In a pipetting pump, two hand valves share one ABS block. This part closes the block's flat side face and carries the air between valves, pump and pipette at up to 0.3 bar, without leaks.

On that face, x runs along the upper valve from its trigger's stop and z is up from its axis:
- Rubber port seals, 3.8 mm across with 1.1 mm holes, lie at (20.3, 0) and (25.3, -21). Both lead to the pipette. They stand 0.4 mm proud and must be pressed flush.
- A 1.5 mm port at (15.8, -2) leads to the pump's inlet.
- Silicone hoses, 3 x 5 mm, arrive from above at (20.3, 9.5) for the pipette and from below at (21, -30.5) for the pump.
- Locating pins, 1.5 mm across and 1.2 mm high, stand at (15.6, 1.6) and (27.2, -14.5).
- The face's edge runs 0.3 mm inside the outline (12.8, 4), (12.8, -5), (18.4, -13.5), (18.4, -25), (29.8, -25), (29.8, -11.5), (24.2, -3), (24.2, 4), whose corners are rounded to 1.5 mm.
- Room above the face: 5 mm.
- Quantity: 30,000 a year.

Drilled passages would need plugs, so the channels are moulded open in the cover's underside and the block's face closes them. One joins both port seals to the pipette hose; the other takes the pump's port down to its hose. They are 1.5 mm wide and 2.2 mm deep, under a 1.2 mm roof, with at least 2.7 mm of land between them to carry cement.

The channels are narrower than the 3.8 mm seals, so the land beside them presses the seals down.

ABS matches the block and can be solvent-cemented to it, which makes the joint airtight without a gasket or screws. Both hose spigots lie at mid-thickness of the 3.4 mm plate, so the mould parts through their axes. Their 3.8 mm barbs stretch the 3 mm hose, and slides form the 1.3 mm passages.

CAD program (CadQuery, mm):

```python
"""Manifold cover. x and z are the brief's; y = 0 is the upper valve's axis, so the block's face lies at y = -5.6 and the cover rises from it towards -y.
One channel joins both port seals to the nose, which holds the pipette; the other leads from the upper valve's port down to the pump's inlet."""

import math
import cadquery as cq

RAKE = 17
TRIGGER_PITCH = 21
STAGGER = TRIGGER_PITCH * math.tan(math.radians(RAKE))
PORT = 15.8
SEALS = [(20.3, 0), (STAGGER + 18.9, -TRIGGER_PITCH)]  # of the upper and the lower valve
DECK_Y = 5.6
COVER_T = 3.4
CHANNEL_W = 1.5
COVER_PINS = [(15.6, 1.6), (27.2, -14.5)]
NOSE_CHANNEL = [(SEALS[0][0], 1.5), (SEALS[0][0], -3), (SEALS[1][0], -11.5), SEALS[1]]
SUCTION_CHANNEL = [(PORT, -2), (PORT, -4), (21, -12.5), (21, -22.5)]
NOSE_TIP = (NOSE_CHANNEL[0][0], -DECK_Y - COVER_T / 2, 9.5)
SUCTION_TIP = (SUCTION_CHANNEL[-1][0], -DECK_Y - COVER_T / 2, -30.5)
HOSE_BORE = 3
SPIGOT_D = 3.3
BARB_D = 3.8
PASSAGE = 1.3


def spigot(length):
    """A barbed spigot with its tip at the origin; the passage is left to the piece."""
    r = SPIGOT_D / 2
    return (
        cq.Workplane("XZ")
        .polyline([(0, 0), (HOSE_BORE / 2 - 0.05, 0), (BARB_D / 2, -2), (r, -2.2), (r, -length), (0, -length)])
        .close()
        .revolve(360, (0, 0, 0), (0, 1, 0))
    )


def manifold_outline():
    return [(12.8, 4), (12.8, -5), (18.4, -13.5), (18.4, -25), (29.8, -25), (29.8, -11.5), (24.2, -3), (24.2, 4)]


face = cq.Workplane("XZ", origin=(0, -DECK_Y, 0))
manifold = face.polyline(manifold_outline()).close().extrude(COVER_T).edges("|Y").fillet(1.5)
cover = manifold.faces(">Y").wires().toPending().offset2D(-0.3).extrude(COVER_T, combine=False)
cover = cover.union(spigot(6).translate(NOSE_TIP))
cover = cover.union(spigot(6).rotate((0, 0, 0), (1, 0, 0), 180).translate(SUCTION_TIP))

recesses = cq.Workplane("XZ", origin=(0, -DECK_Y, 0)).pushPoints(COVER_PINS).circle(0.82).extrude(COVER_T - 1.2)
for line in (NOSE_CHANNEL, SUCTION_CHANNEL):
    for a, b in zip(line, line[1:]):
        angle = math.degrees(math.atan2(b[1] - a[1], b[0] - a[0]))
        recesses = recesses.union(
            cq.Workplane("XZ", origin=(0, -DECK_Y, 0))
            .center((a[0] + b[0]) / 2, (a[1] + b[1]) / 2)
            .slot2D(math.dist(a, b) + CHANNEL_W, CHANNEL_W, angle)
            .extrude(COVER_T - 1.2)
        )
cover = cover.cut(recesses)

for tip, depth in ((NOSE_TIP, -8.5), (SUCTION_TIP, 8.5)):
    cover = cover.cut(cq.Workplane("XY", origin=tip).circle(PASSAGE / 2).extrude(depth))

result = cover
```
